Six of these in each machine end the travel of small motor-driven slides; that makes 2,400 a year. In normal use a slide stops by itself at the buffer or 2 mm short of it. After a fault it runs into it at 50 mm/s and the motor pushes on with up to 280 N.

The buffer stands on a flat aluminium face with a tapped M4 hole, which is our datum. At the end of travel the slide's flat face is 7.5 mm from the hole's axis. On some slides that face begins 8 mm above the seat, on others 13 mm, and it continues past 20 mm.

It works in a cleanroom, close to open wafers, so it must not shed metal or need grease. It should be quiet and leave no mark on anodised aluminium.

Acetal suits the contact: it is softer than anodising, needs no grease and turns cleanly from rod.

A round post needs no alignment, since it meets the slide in the same place however it is turned. The 7.5 mm distance makes it 15 in diameter. I make it 20 high, so it overlaps even the higher slides by more than 6 mm.

The worst push, 280 N at the very top, tips the post with 280 × 20 = 5.6 N·m. The screw holds it down against the edge of its foot, 7 mm from the axis inside the chamfer, which takes about 800 N of tension. Tightened to 0.8 N·m, an M4 gives about 1,000 N; much more would crush the acetal under its head. Acetal creeps, though, and in time much of that clamping is lost. The post still holds: as it starts to tip it pulls on the screw's head, and 800 N on the 22.6 mm² under a 7 mm head is 35 MPa, about half of what acetal yields at. But a screw that has lost its tension can work loose, so it must go in with thread lock.

A 4.5 mm hole runs right through for the screw. Both ends have 0.5 mm chamfers, so the post can go on either way up.

CAD program (build123d, mm):

```python
"""Stop buffer."""

from functools import cache
from build123d import *

X, Y, Z = Vector(1, 0, 0), Vector(0, 1, 0), Vector(0, 0, 1)
CLEAR = {3: 3.4, 4: 4.5, 5: 5.5, 6: 6.6, 8: 9}  # ISO 273 medium
LEAD_IN = 0.5  # chamfer at both ends of the post
STOP_D, STOP_H = 15, 20
CUT = Mode.SUBTRACT


def at(point, way=Z, x=None):
    """A place whose z points along way."""
    return Plane(origin=point, x_dir=x or (Y if abs(Vector(way).X) > 0.99 else X - Vector(way) * Vector(way).X), z_dir=way).location


def rod(points, way, d, length, mode=Mode.ADD):
    with Locations(*[at(p, way) for p in points]):
        Cylinder(d / 2, length, align=(Align.CENTER, Align.CENTER, Align.MIN), mode=mode)


def drill(points, way, d, depth):
    rod(points, way, d, depth, CUT)


def clear(points, way, m, depth):
    drill(points, way, CLEAR[m], depth)


ORIGIN = [(0, 0, 0)]


@cache
def make_stop_buffer():
    with BuildPart() as post:
        rod(ORIGIN, Z, STOP_D, STOP_H)
        chamfer(post.edges().filter_by(GeomType.CIRCLE), LEAD_IN)
        clear(ORIGIN, Z, 4, STOP_H)
    return post.part


result = make_stop_buffer()
```
